- Sits inside the nose of an oil-filled thruster barrel. It carries a circuit board on supports and sets the angle of the hose elbow outside.
- Datum: the barrel's axis and the inner face of its front wall. Angles run anticlockwise, seen from the front, from the line to the elbow's spigot.
- The room there is 39.5 mm across.
- Spigot: 12 mm across, 7 mm off the axis, with a flat 5.2 mm from its own centre, facing 11 degrees. A nut, 17 across flats, clamps the plate to the wall; the spigot leaves 4 mm at most for the plate.
- Oil filler: through the wall at 12.5 mm radius, 180 degrees. It must stay open.
- Board supports: four M3 studs, 2.4 mm long, at 16.5 mm radius and 75, 155, 210 and 290 degrees.
- 350 a year, in oil.

Nothing here needs more than a flat plate, so I laser-cut it from 3 mm 6061. That is thick enough to thread for the 2.4 mm studs and thin enough for the spigot.

The elbow must not turn, and neither may the plate. A D-shaped hole with 0.15 mm of play fits the spigot's flat. Because that hole is 7 mm off centre and the rim, at 39.3 mm, nearly fills the room, the plate is locked as well, without a pin or an extra screw. But it also goes in back to front, which turns the elbow by 22 degrees and the board by 5. So the rim has a notch, 2 mm wide and 1 mm deep at 30 degrees, for the jig and the fitter to go by: seen from the front, it lies anticlockwise from the spigot's hole. The supports go on the other face.

Three 9 mm holes stand at 12.5 mm radius, all clear of the nut. The middle one lies under the filler and lets oil through. The others, 60 degrees to each side, are closed by the wall and only save about half a gram each. The tightest web, between an oil hole and a stud, is about 1.4 mm. After tumbling, the four stud holes are drilled and tapped in a jig.

CAD program (build123d, mm):

```python
"""Nose plate. The elbow's spigot and its own rim hold it against turning; its supports stand unevenly, so that the board fits at one angle only.
z = 0 is the rear face, which carries the supports; the front face, at z = 3, lies against the wall."""

import math
from build123d import *

HOUSING_TURN = 79
NOSE_ROOM_D = 39.5
ELBOW_OFFSET = 7
PLUG_OFFSET = 12.5
ELBOW_THREAD = 12
NOSE_PLATE_D = NOSE_ROOM_D - 0.2
NOSE_PLATE_T = 3
NOSE_PLATE_PLAY = 0.15
FILLER_WAY_D, FILLER_WAY_TURNS = 9, (120, 180, 240)
SUPPORT_R = 16.5
SUPPORT_TURNS = (75, 155, 210, 290)
SUPPORT_THREAD = 3
ELBOW_FLAT = 5.2
FRONT_MARK_W, FRONT_MARK_DEPTH, FRONT_MARK_TURN = 2, 1, 30


def polar(radius, degrees):
    return radius * math.cos(math.radians(degrees)), radius * math.sin(math.radians(degrees))


def d_hole(diameter, flat, turn=0):
    with BuildSketch() as outline:
        Circle(diameter / 2)
        with Locations(polar(flat + diameter / 2, turn)):
            Rectangle(diameter, diameter, rotation=turn, mode=Mode.SUBTRACT)
    return outline.sketch


FLAT_TURN = 90 - HOUSING_TURN

with BuildPart() as plate:
    with BuildSketch():
        Circle(NOSE_PLATE_D / 2)
        with Locations((ELBOW_OFFSET, 0)):
            add(d_hole(ELBOW_THREAD + NOSE_PLATE_PLAY, ELBOW_FLAT + NOSE_PLATE_PLAY / 2, FLAT_TURN), mode=Mode.SUBTRACT)
        with Locations(*[polar(PLUG_OFFSET, turn) for turn in FILLER_WAY_TURNS]):  # the middle one, under the filler, is the way for the oil; the wall closes the others
            Circle(FILLER_WAY_D / 2, mode=Mode.SUBTRACT)
        with Locations(*[polar(SUPPORT_R, turn) for turn in SUPPORT_TURNS]):
            Circle(SUPPORT_THREAD / 2, mode=Mode.SUBTRACT)
        with Locations(polar(NOSE_PLATE_D / 2, FRONT_MARK_TURN)):  # a notch that tells front from rear: from the front, it is anticlockwise from the spigot's hole
            Rectangle(2 * FRONT_MARK_DEPTH, FRONT_MARK_W, rotation=FRONT_MARK_TURN, mode=Mode.SUBTRACT)
    extrude(amount=NOSE_PLATE_T)

result = plate.part
```
